- In a pipette's tip ejector, this part carries force from a pinion down to a ring under the handle. Travel 5 mm; 20,000 a year.
- Datum: handle's foot and axis, x outward. The handle widens from 24.4 mm to 25.8 mm at height 86.
- Pinion: 6 mm wide, axis at x = 14.3, height 81, trunnions 2.2 mm, 9 mm over their ends. It presses down with twice the thumb's 25 N.
- Return spring: 4.8 mm outside, at x = 15.5, from a 4.6 mm wide perch on the handle (52.5 to 54.5) up to 71. It is inserted after this part, from outside.
- Two counter pinions, 8 mm across, at x = 11.2, heights 33.8 to 47.7, must not drift outward by 0.3 mm.
- Ring: its lug meets this part at height 0. Two prongs, 4.8 mm across at x = 13.3 to 14.5, spring outward over edges at height 6.
- Surrounding guide: radius 9.15 about x = 8.8 at height 43; 9.5 mm wide above 56. These are heights at rest: it goes down 10 mm while this part goes down 5 mm.

The thumb's 25 N arrives doubled, so this is a 50 N strut that must also clear a spring and a counter. I mould it in PBT-GF30 for stiffness.

Below height 50 it is a half-round shell of radius 9 with a 1.4 mm wall, hollow for the counter pinions. A rib inside stands 0.25 mm from them and keeps them in mesh over the whole travel.

Above, it narrows to 9 mm to pass the guide. A 5.2 mm window lets the spring in from outside and straddles the perch; the spring lifts the bridge at its top. The fork over that has two 1.3 mm arms: 50 / (2 × 1.3 × 4.5) = 4 MPa. Its bearing slots open toward the handle, so the pinion drops in before assembly and the handle then shuts it in. They also release from the mould's core.

The floor pushes on the ring's lug. A 5 mm slot admits the prongs, and two ribs ending at height 6 give them their catch for the return.

The part in FreeCAD (millimetres):

```python
"""Link."""

import FreeCAD as App
import Part
from FreeCAD import Vector

PLAY = 0.1
WALL = 1.6
EJECT = 10
RELEASE = EJECT / 2
LUG_X = 14.5
PRONG_X = 13.3
PRONG_Y = 2.4
PRONG_H = 6
FOOT_R = 12.2
SHOULDER_R = 12.9
SHOULDER_Z = 86
COUNTER_Z = 31
RING_PITCH = 7
COUNTER_M = 0.8
RING_TEETH = 20
CARRY_TEETH = 8
CARRY_X = COUNTER_M * (RING_TEETH + CARRY_TEETH) / 2
CARRY_Z = COUNTER_Z + 2.8
CARRY_R = COUNTER_M * (CARRY_TEETH / 2 + 1)
SIDE_X = 8.8
LINK_R = 9
LINK_H = 50
GEAR_W = 6
GEAR_X = 14.3
GEAR_Z = 81
TRUNNION_R = 1.1
FORK_W = 9
PERCH_W = 4.6
PERCH_Z = 54.5
POCKET_TOP = 71

UP = Vector(0, 0, 1)


def slab(x0, x1, width, z0, z1, y=0):
    return Part.makeBox(x1 - x0, width, z1 - z0, Vector(x0, y - width / 2, z0))


def handle_outside(gap=0):
    cone = Part.makeCone(FOOT_R + gap, SHOULDER_R + gap, SHOULDER_Z)
    return cone.rotated(Vector(0, 0, 0), UP, 180)


def side_round(r, z0, z1, x=SIDE_X):
    base = Vector(x, 0, z0)
    return Part.makeCylinder(r, z1 - z0, base).rotated(base, UP, 180)


top, channel = GEAR_Z + 2.5, 2 * (PRONG_Y + PLAY)
link = side_round(LINK_R, 0, top)
link = link.makeFillet(1.2, [e for e in link.Edges if e.BoundBox.ZMax < 0.01])
link = link.cut(side_round(LINK_R - 1.4, WALL, PERCH_Z - 2 - WALL))
link = link.cut(slab(-1, SIDE_X + 0.5, 20, -1, top + 1))
link = link.cut(handle_outside(0.15))
# room for the carry pinions over the whole stroke
link = link.cut(side_round(CARRY_R + 0.2, CARRY_Z, CARRY_Z + 2 * RING_PITCH + RELEASE + 0.2, CARRY_X))
# keeps the carry pinions in mesh
link = link.fuse(slab(CARRY_X + CARRY_R + 0.25, SIDE_X + LINK_R - 0.7, 3.2, CARRY_Z, PERCH_Z - 2.5))

# Above LINK_H it narrows to pass the guide, with a window, through which the spring is put in, and a fork for the pinion
for side in (-1, 1):
    link = link.cut(slab(0, 20, 6, LINK_H, top, y=side * (FORK_W / 2 + 3)))
link = link.cut(slab(0, 20, PERCH_W + 0.6, PERCH_Z - 2 - PLAY, POCKET_TOP))
link = link.cut(slab(0, 20, GEAR_W + 0.4, POCKET_TOP + WALL, top))
r = TRUNNION_R + PLAY
x0, x1 = GEAR_X - 4, GEAR_X
slot = Part.Wire([
    Part.makeLine(Vector(x0, -FORK_W, GEAR_Z - r), Vector(x1, -FORK_W, GEAR_Z - r)),
    Part.Arc(
        Vector(x1, -FORK_W, GEAR_Z - r), Vector(x1 + r, -FORK_W, GEAR_Z), Vector(x1, -FORK_W, GEAR_Z + r)
    ).toShape(),
    Part.makeLine(Vector(x1, -FORK_W, GEAR_Z + r), Vector(x0, -FORK_W, GEAR_Z + r)),
    Part.Arc(
        Vector(x0, -FORK_W, GEAR_Z + r), Vector(x0 - r, -FORK_W, GEAR_Z), Vector(x0, -FORK_W, GEAR_Z - r)
    ).toShape(),
])
link = link.cut(Part.Face(slot).extrude(Vector(0, 2 * FORK_W, 0)))

# The coupling ring's prongs come through the floor and catch on two ribs
for side in (-1, 1):
    link = link.fuse(slab(PRONG_X - PLAY, SIDE_X + LINK_R - 1.4, 1, 1, PRONG_H, y=side * (channel + 1) / 2))
link = link.cut(slab(PRONG_X - PLAY, LUG_X + PLAY, channel, 0, WALL))

result = link.removeSplitter()
Part.show(result)
```
